- Job: first gear of a solar toy's reducer, on the motor's shaft; it drives a crown gear at 4 to 1.
- Motor: plain round shaft, 1.0 mm in diameter, standing 5.3 mm out of the motor's front face (the datum).
- Crown gear: 32 face teeth, module 0.5, 20 degrees, between radii of 7.5 and 9 mm. Its axis crosses the motor's at right angles, 11.6 mm from the datum. The tooth roots lie 2.78 mm from the motor's axis and the tips 1.63 mm.
- On the side away from the crown, another gear's flat face turns 2.8 mm from the motor's axis.
- The motor's end stops stand 3 mm from its axis, on two opposite sides, and reach 1.3 mm forward of the datum.
- Load: 0.23 mN m at 6,600 rpm, about 0.35 mN m at worst.
- Runs dry in a closed box; no glue.
- 100,000 a year.

A ratio of 4 to 1 against 32 teeth gives 8 teeth at module 0.5. So few teeth are undercut at the root, and a profile shift of 0.3 reduces that. I shorten the addendum to 0.7 module, which makes the tip diameter 5.0 mm. That leaves 0.3 mm to the gear face on one side and 0.28 mm to the crown's roots on the other.

The load is tiny: 0.35 mN m at a 2 mm radius is under 0.2 N on the teeth. Injection-moulded acetal carries it and runs dry.

The bore is a hexagon, 0.92 mm across flats. Its six flats crush on the 1.0 mm shaft and grip without glue or a flat on the shaft. The corners have room for only about a sixth of the displaced plastic; the rest stretches the bore by about 3.5%, which acetal bears, as it yields at some 8%. It grips over the full 4.8 mm length.

A plain hub, 1.2 mm long and as wide as the teeth, lies outside the crown's rim and takes the gate, so no gate mark touches a working flank. The mark must stand less than 0.3 mm proud, to pass the gear face at the hub's inner end as well as the motor's end stops.

The model, in CadQuery:

```python
"""Pinion. z runs along the shaft, away from the motor; z = 0 is the hub's end, 0.5 mm in front of the motor's front face."""

import math
import cadquery as cq

TIGHT = 0.04
FINE = 0.5
PINION_TEETH = 8
SHIFT = 0.3
FINE_BACKLASH = 0.08
MOTOR_SHAFT = 1
PINION_LONG, PINION_HUB = 4.8, 1.2


def polar(start, length, angle):
    return start[0] + length * math.cos(math.radians(angle)), start[1] + length * math.sin(math.radians(angle))


def gear_outline(module, teeth, backlash, shift=0, addendum=1):
    """20 degree involute teeth, the first on +x; each flank is an arc through three points of its involute."""
    pitch, pressure = module * teeth / 2, math.radians(20)
    base, tip, root = pitch * math.cos(pressure), pitch + module * (addendum + shift), pitch - module * (1.25 - shift)
    half = (module * (math.pi / 2 + 2 * shift * math.tan(pressure)) - backlash / 2) / (2 * pitch) + math.tan(pressure) - pressure
    foot = max(base, root)

    def point(radius, tooth, side):
        roll = math.acos(base / max(radius, base))
        return polar((0, 0), radius, 360 * tooth / teeth + side * math.degrees(half - math.tan(roll) + roll))

    outline = cq.Workplane("XY").moveTo(*point(root, -1, 1))
    for k in range(teeth):
        outline = outline.lineTo(*point(root, k, -1))
        if foot > root:
            outline = outline.lineTo(*point(foot, k, -1))
        outline = (
            outline.threePointArc(point((foot + tip) / 2, k, -1), point(tip, k, -1))
            .lineTo(*point(tip, k, 1))
            .threePointArc(point((foot + tip) / 2, k, 1), point(foot, k, 1))
        )
        if foot > root:
            outline = outline.lineTo(*point(root, k, 1))
    return outline.close()


def hexagon(across_flats):
    corner = across_flats / 2 / math.cos(math.radians(30))
    return cq.Workplane("XY").polyline([polar((0, 0), corner, 60 * k) for k in range(6)]).close()


hub = cq.Workplane("XY").circle(FINE * (PINION_TEETH / 2 + 1)).extrude(PINION_HUB)

tip_chamfer = (
    cq.Workplane("XZ")
    .polyline([(1.5, PINION_LONG), (3, PINION_LONG), (3, PINION_LONG - 0.8)])
    .close()
    .revolve(360, (0, 0), (0, 1))
)

# six flats crush on the motor's round shaft
hex_bore = hexagon(MOTOR_SHAFT - 2 * TIGHT).extrude(PINION_LONG)

result = (
    gear_outline(FINE, PINION_TEETH, FINE_BACKLASH, SHIFT, 0.7)
    .extrude(PINION_LONG)
    .union(hub)
    .cut(tip_chamfer)
    .cut(hex_bore)
)
```
